When a track trolley's battery dies, someone must free its wheel brakes by hand. This part, one on each of two drive lids, does that. Heights count from the floor of a dish in the lid.

- The dish is 30 mm wide and 7 mm deep. Nothing may stand out of it.
- Under its floor is a 6 mm thick boss with a 12.2 mm bore.
- The brake's lever is a plate lying 9 to 10.5 mm below the floor. It turns about an axis 44 mm from the bore's and must swing 9 degrees.
- The lever has a radial slot 4.1 mm wide. The slot's round inner end lies 40.9 mm from the brake's axis, and its outer end 49.65 mm.
- The lever springs back, so the part must stay put in both positions.
- Finger and thumb turn it, without tools. It must show its position, stay captive and keep dripping water out.
- 120 a year.

A crank in the slot turns 220 degrees at the fingers into the lever's small swing. For 4.5 degrees each way at 44 mm, a throw of 44 x sin 4.5° = 3.5 mm would do if the crank stopped level. The slot's end stops the crank 20 degrees past level on both sides. With the brake released, the lever's spring holds it there; with the brake on, the O-ring's drag does. At these stops 3.5 mm would put the lever only 4.4 degrees either side of its middle and swing it 8.8 degrees, 0.2 short of the 9. So the throw is 3.6 mm: the crank then stops 3.6 x cos 20° = 3.38 mm to the side and 44 - 3.6 x sin 20° = 42.77 mm up from the brake's axis, which is 4.52 degrees each way and 9.04 in all. The slot has room for it: halfway round, the crank reaches 44 + 3.6 + 2 = 49.6 mm, 0.05 short of the slot's outer end, and should it touch there, the shaft can give 0.15 mm in its bore.

Everything is one piece of 6061, turned and then milled at both ends. The crank is a 4 mm pin, 3 mm long, that reaches through the lever with some to spare. The shaft is 11.9 mm. One groove takes a 9 x 2 O-ring, squeezed 20% in the bore; another, just below the boss, takes a 12 mm circlip.

The 22 mm head ends 0.5 mm below the lid's face. Its wing, 5 mm high, tapers from 7 to 3 mm, so it is both grip and pointer.

The model, in CadQuery:

```python
"""Release knob. Turned from stop to stop, its crank swings the brake's lever and stays past centre, so that a dead trolley can be pushed.

z points out of the dish, whose floor lies at z = 75.
"""

import math

import cadquery as cq

RELEASE_THROW = 3.6  # swings the lever 9 degrees between stops that lie 20 past level
DISH_FLOOR = 75
RELEASE_HEAD, RELEASE_HEAD_T, RELEASE_TOP, RELEASE_WING = 22, 1.5, 81.5, (7, 3)  # the wing is a pointer: its two ends' widths
RELEASE_SHAFT_D, RELEASE_END, CRANK_D, CRANK_END = 11.9, 66.5, 4, 63.5
RELEASE_RING_GROOVE = (9, 70.7, 73.35)
RELEASE_CLIP_GROOVE = (11.5, 67.7, 68.8)
HEAD_CHAMFER = 0.3


def groove(d, low, high):
    return cq.Workplane("XY", origin=(0, 0, low)).circle(d).circle(d / 2).extrude(high - low)


def wing():
    """Two round ends joined by their common tangents."""
    r1, r2 = (wide / 2 for wide in RELEASE_WING)
    x1, x2 = 1 + r1 - RELEASE_HEAD / 2, RELEASE_HEAD / 2 - 1 - r2
    c = (r1 - r2) / (x2 - x1)
    s = math.sqrt(1 - c**2)
    return (
        cq.Workplane("XY", origin=(0, 0, DISH_FLOOR + RELEASE_HEAD_T))
        .moveTo(x1 + r1 * c, r1 * s)
        .threePointArc((x1 - r1, 0), (x1 + r1 * c, -r1 * s))
        .lineTo(x2 + r2 * c, -r2 * s)
        .threePointArc((x2 + r2, 0), (x2 + r2 * c, r2 * s))
        .close()
        .extrude(RELEASE_TOP - DISH_FLOOR - RELEASE_HEAD_T)
    )


RELEASE_KNOB = [
    (0, RELEASE_END),
    (RELEASE_SHAFT_D / 2, RELEASE_END),
    (RELEASE_SHAFT_D / 2, DISH_FLOOR),
    (RELEASE_HEAD / 2 - HEAD_CHAMFER, DISH_FLOOR),
    (RELEASE_HEAD / 2, DISH_FLOOR + HEAD_CHAMFER),
    (RELEASE_HEAD / 2, DISH_FLOOR + RELEASE_HEAD_T),
    (0, DISH_FLOOR + RELEASE_HEAD_T),
]

crank = cq.Workplane("XY", origin=(RELEASE_THROW, 0, CRANK_END)).circle(CRANK_D / 2).extrude(RELEASE_END - CRANK_END)

result = (
    cq.Workplane("XZ")
    .polyline(RELEASE_KNOB)
    .close()
    .revolve(360, (0, 0, 0), (0, 1, 0))
    .cut(groove(*RELEASE_RING_GROOVE))
    .cut(groove(*RELEASE_CLIP_GROOVE))
    .union(wing())
    .union(crank)
)
```
